Design the sliding piece that throws the dart in a toy launcher. The child pushes a dart in, it takes your piece back 17.4 against a spring until a trigger holds it, and on release the dart flies.

The barrel's chamber is 8.1 in diameter at its front end, which stops you, widening slightly to the rear; ahead is a 5.6 bore. A slot 1.8 wide runs along its top. The trigger's hook is 3 thick and rests on the barrel astride the slot, its edge 5.7 from the axis and 17.9 behind the chamber's front end, with a holding face that leans 13°. The spring is 5.2 outside and pushes from behind with 5.1 N cocked. The dart's tail is a cross of thin ribs, 5.0 across, with bevelled corners. Wires up to 1.7 can get past the nozzle: they must neither cock the launcher nor be shot out. Light and free-running, please, with no oil.

It runs dry in a plastic barrel, so I mould it in acetal. The body is a hollow tube, 7.84 mm across at the front and slimmer to the rear, with the spring inside; that keeps it light and short.

The nose is a tapered socket, 4.8 mm at its floor and opening at 6°. A 5.0 mm tail wedges about 1 mm above the floor, so the dart stays in place until the nose hits the chamber's end and it flies on.

There is no closed floor: a 4 mm hole leads on into the spring's pocket. The dart is too wide for it, but a 1.7 mm wire passes through, so it has nothing to push on and nothing strikes it.

A fin 1.5 mm thick runs in the slot and rises to 7.35 mm from the axis, 1.6 mm past the hook's edge. Its rear is a ramp that lifts the hook during cocking. Its front face leans 13° like the hook, so the spring draws the two together.

CAD program (build123d, mm):

```python
"""Plunger. The root of its fin is at z = 0. The dart's tail wedges in the taper of its nose, and flies on when the nose strikes the chamber's end.
The nose has no floor: a pin or wire that gets through the nozzle passes into the spring, and neither cocks the plunger nor is struck (EN 71-1, ASTM F963)."""

import math
from build123d import *

RIB_DRAFT = 0.6
SLIP = 0.15
BARREL_END = -34.2
FIN_Z = 3.3
PLUNGER_L = 19.5
PLUNGER_R = 3.92
FIN_TOP = 7.35
FIN_T = 1.5
CATCH_LEAN = 13
PLUNGER_NOSE, DART_SOCKET, PLUNGER_BORE, SPRING_SEAT = (7.2, 0.9), (4.8, 2.4, 6), 4, -3.4  # across and high; across its floor, deep and taper
LAUNCH_SPRING = dict(wire=0.45, outer=5.2, active_coils=15, free_length=37, fitted_length=round(FIN_Z + SPRING_SEAT - BARREL_END, 1))


def outline(corners, grow=0.0, z=0.0):
    """A closed wire through corners, rounded where they have a radius, and moved out all round by grow."""
    if sum(a[0] * b[1] - b[0] * a[1] for a, b in zip(corners, [*corners[1:], corners[0]])) < 0:
        corners = corners[::-1]
    spots, bends = [Vector(c[0], c[1], z) for c in corners], []
    for k, c in enumerate(corners):
        into, away = (spots[k] - spots[k - 1]).normalized(), (spots[(k + 1) % len(spots)] - spots[k]).normalized()
        turn = math.atan2(into.cross(away).Z, into.dot(away))
        out = (into + away).normalized().cross(Vector(0, 0, 1))
        tip, sense = spots[k] + out * (grow / math.cos(turn / 2)), math.copysign(1, turn)
        if len(c) > 2 and c[2]:
            room = 0.46 * min((spots[k] - spots[j % len(spots)]).length for j in (k - 1, k + 1)) / abs(math.tan(turn / 2))
            r = max(min(c[2], room) + sense * grow, 0.15)
            leg = r * abs(math.tan(turn / 2))
            bends.append((tip - into * leg, tip - out * (sense * r * (1 / math.cos(turn / 2) - 1)), tip + away * leg))
        else:
            bends.append((tip,))
    edges = []
    for bend, following in zip(bends, [*bends[1:], bends[0]]):
        edges += [Edge.make_three_point_arc(*bend)] if len(bend) > 1 else []
        edges.append(Edge.make_line(bend[-1], following[0]))
    return Wire(edges)


def slab(corners, z0, z1, draft=1.0, grow=0.0):
    """An outline at z0, extruded to z1. It narrows on the way by draft, or widens if that is negative."""
    shrink = abs(z1 - z0) * math.tan(math.radians(draft))
    if not draft:
        return Solid.extrude(Face(outline(corners, grow, z0)), (0, 0, z1 - z0))
    return Solid.make_loft([outline(corners, grow, z0), outline(corners, grow - shrink, z1)], ruled=True)


def post(at, d, z0, z1, draft=None):
    """A round post or hole of diameter d at z0, which widens towards z1."""
    draft = RIB_DRAFT if draft is None else draft
    plane, high = Plane((*at, z0), x_dir=(0.6, 0.8, 0), z_dir=(0, 0, z1 - z0)), abs(z1 - z0)
    return Solid.make_cone(d / 2, d / 2 + high * math.tan(math.radians(draft)), high, plane) if draft else Solid.make_cylinder(d / 2, high, plane)


def turned(profile, at=(0, 0, 0), along=(0, 0, 1), seam=(1, 0, 0)):
    """A body of revolution; profile: corners (radius, height) about the axis through at."""
    plane = Plane(at, x_dir=seam, z_dir=Vector(seam).cross(Vector(along)))
    return Solid.revolve(plane * Face(outline(profile)), 360, Axis(at, along))


def across(corners, x0, x1):
    """An outline in (y, z), extruded along X from x0 to x1."""
    return slab(corners, x0, x1, 0).moved(Plane.YZ.location)


def dart_socket(grow):
    across_floor, deep, taper = DART_SOCKET
    floor, r, bore = PLUNGER_NOSE[1] - deep, across_floor / 2 + grow, PLUNGER_BORE / 2 + grow
    return turned([(0, SPRING_SEAT), (bore, SPRING_SEAT), (bore, floor - 0.7), (r, floor), (r + (2 - floor) * math.tan(math.radians(taper)), 2), (0, 2)])


lean = math.tan(math.radians(CATCH_LEAN)) * (FIN_TOP - PLUNGER_R)
fin = [(3, 0), (PLUNGER_R, 0), (FIN_TOP - 0.05, lean), (FIN_TOP, 0), (FIN_TOP - 0.03, -0.6), (3, -6.4)]
with BuildPart() as part:
    add(post((0, 0), 2 * PLUNGER_R, 0, -PLUNGER_L, -RIB_DRAFT))
    add([across(fin, -FIN_T / 2, FIN_T / 2), post((0, 0), PLUNGER_NOSE[0], PLUNGER_NOSE[1], 0, 3)])
    add([dart_socket(0), post((0, 0), LAUNCH_SPRING["outer"] + SLIP, SPRING_SEAT, -PLUNGER_L - 1, 0.5)], mode=Mode.SUBTRACT)

result = part.part
```
